For the upper deck of a 3.5 inch quadcopter, which closes the frame and carries the battery:
- Datum: midpoint between the motors, x forward, y left.
- It sits on standoffs: M2.5 at (±22, ±12), M2 at (-63.5, ±8) and (29.7, 0).
- A 105 g battery lies flat on top, on a thin pad. Nothing may stand up into it.
- A strap 15 mm wide and 1.2 mm thick goes under the plate and up at both sides. The user needs a forward and a rearward position.
- Two camera plates enter from below with tabs 5.5 × 1.5 mm at x = 29.7, y = ±11.95, a push fit.
- Worst strap load: the battery at 10 g, about 10 N.
- Weight high on the aircraft is unwelcome.
- Quantity: 150 a year.

The battery needs a flat seat, so all seven screws are countersunk. That sets the thickness: an M2.5 head sinks 1.15 mm, and a 2 mm sheet leaves 0.85 mm under it, where 1.5 mm would leave 0.35.

Phenolic laminate is light and cheap, and routing cuts outline, windows and slots without a tool. Four slots of 16 × 2 mm give the strap its two positions, centred 9.9 mm ahead of and behind the middle. About 2 mm of plate remains outside each slot, enough for 10 N.

Four chevrons and two front windows lighten the plate along the centre line, between the screw rows. The edges swell slightly at the M2.5 screws. The camera slots are 0.06 mm shorter than the tabs, with a relief across each end so that the tab meets a flat. Four small slots at the tail are spares for cable ties. The upper rim has a 0.3 mm chamfer.

The part in build123d (millimetres):

```python
"""Top plate."""

from build123d import *

PLATE_T = 2
ARM_T = 3.2
CAGE_T = 1.5
ARM_Z, POST_H = 5.3, 20
DECK_Z = ARM_Z + ARM_T
FLOOR_Z = DECK_Z + PLATE_T
TOP_Z = FLOOR_Z + POST_H
ROOF_Z = TOP_Z + PLATE_T
EDGE = 0.3
M2_CLEAR = 2.2
M25_CLEAR = 2.7
POST_X = 22
POST_Y = 12
TAIL_X = -63.5
TAIL_Y = 8
NOSE_X = 29.7
SINK = {2: 4, 2.5: 5}  # heads of DIN 7991
ARM_ANGLE = 64.5
TOP_TAB_L, TOP_TAB_X, DECK_TAB_L, DECK_TABS_X, TAB_RELIEF = 5.5, 29.7, 4, (38, 49), 1.5
TAB_GRIP, TAB_PLAY = 0.06, 0.04  # the cage's tabs are a push fit along their slots, and close across them
CAGE_NIP = 0.1  # its shoulders stand above the standoffs, so the three front screws clamp it between the decks
SLOT_X, SLOT_Y, SLOT_L, SLOT_W = 9.9, 10.8, 16, 2  # strap slots
CHEVRON_TIPS = (-51, -38.5, -26, -7.5)
CHEVRON = [(-0.4, 0, 1), (5.2, 6.3, 1), (13.2, 6.3, 0.9), (7.2, 0, 1)]  # half outlines: x, y, corner radius
FRONT_WINDOWS = [[(5.2, 0, 1), (11.6, 7, 1), (13.6, 7, 0.9)], [(19.2, 4.7, 0.9), (21, 4.7, 0.9), (25.6, 0, 1)]]
TIE_HOLES_X, TIE_HOLE_Y, TIE_HOLE = (-66.6, -56.5), 2.9, (3.4, 2.4)
TOP_OUTLINE = [(-70.8, 0, 60), (-70.3, 6.5, 2), (-66.9, 8.5, 2), (-65.2, 11.3, 2.5), (-62.2, 11.3, 2), (-61, 10.8, 1.5), (-48, 13.3, 60), (-25, 14, 2), (-22, 15.3, 3), (-19, 13.9, 2),
               (8, 13.8, 60), (22, 15.3, 30), (36.8, 15.3, 4)]
CAMERA_W = 20
WALL = 1.2
CAGE_Y = CAMERA_W / 2 + WALL
ROTORS = {"front left": (1, 1, 1, 47.5, 0), "front right": (1, -1, -1, 89.5, 90), "rear right": (-1, -1, 1, 325.5, 90), "rear left": (-1, 1, -1, 294.5, 90)}


def rounded(points):
    """A polygon of (x, y, corner radius)."""
    with BuildSketch() as shape:
        Polygon(*[p[:2] for p in points], align=None)
        for x, y, radius in points:
            if radius:
                fillet(shape.vertices().sort_by_distance((x, y, 0))[0], radius)
    return shape.sketch


def both_sides(half):
    """An outline that is symmetric about the x axis, from its left half."""
    return rounded(half + [(x, -y, r) for x, y, r in reversed(half) if y])


def arm_place(fore, left):
    """Origin under the arm's standoff on the floor, x out along the arm."""
    return Location((fore * POST_X, left * POST_Y, 0), (0, 0, left * (90 - fore * (90 - ARM_ANGLE))))


def at(place, x=0, y=0, z=0):
    return tuple((place * Location((x, y, z))).position)


ARMS = [arm_place(fore, left) for fore, left, *_ in ROTORS.values()]
POSTS = [at(arm)[:2] for arm in ARMS]
SLIM_POSTS = [(TAIL_X, TAIL_Y), (TAIL_X, -TAIL_Y), (NOSE_X, 0)]
TOP_TAB = (TOP_TAB_X, TOP_TAB_L, TOP_Z + CAGE_NIP, ROOF_Z)  # x, length, root, tip
DECK_TABS = [(x, DECK_TAB_L, FLOOR_Z, DECK_Z) for x in DECK_TABS_X]
TOP_SLOTS, DECK_SLOTS = [[(x, side * (CAGE_Y + CAGE_T / 2), length - TAB_GRIP, CAGE_T + TAB_PLAY) for x, length, *_ in tabs for side in (1, -1)] for tabs in ([TOP_TAB], DECK_TABS)]


def tab_slots(slots):
    """Slots of (x, y, length, width); a relief across each end leaves that end flat."""
    with BuildSketch() as shape:
        for x, y, length, width in slots:
            with Locations((x, y)):
                Rectangle(length - TAB_RELIEF, width)
                with GridLocations(length - TAB_RELIEF, 0, 2, 1):
                    SlotCenterToCenter(width, TAB_RELIEF, rotation=90)
    return shape.sketch


def vents():
    """The windows that the top plate and the pad share."""
    with BuildSketch() as shape:
        with Locations(*[(x, 0) for x in CHEVRON_TIPS]):
            add(both_sides(CHEVRON))
        for half in FRONT_WINDOWS:
            add(both_sides(half))
    return shape.sketch


def top_windows():
    with BuildSketch() as shape:
        add(vents())
        with GridLocations(2 * SLOT_X, 2 * SLOT_Y, 2, 2):
            RectangleRounded(SLOT_L, SLOT_W, 0.8)
        with Locations(*[(x, side * TIE_HOLE_Y) for x in TIE_HOLES_X for side in (1, -1)]):
            SlotOverall(*TIE_HOLE)
    return shape.sketch


with BuildPart() as plate:
    extrude(both_sides(TOP_OUTLINE), PLATE_T)
    chamfer(plate.edges().group_by(Axis.Z)[-1], EDGE)
    extrude(top_windows(), PLATE_T, mode=Mode.SUBTRACT)
    extrude(tab_slots(TOP_SLOTS), PLATE_T, mode=Mode.SUBTRACT)
    for places, clear, thread in ((POSTS, M25_CLEAR, 2.5), (SLIM_POSTS, M2_CLEAR, 2)):
        with Locations(*[(x, y, PLATE_T) for x, y in places]):
            CounterSinkHole(clear / 2, SINK[thread] / 2, counter_sink_angle=90)

result = plate.part
```
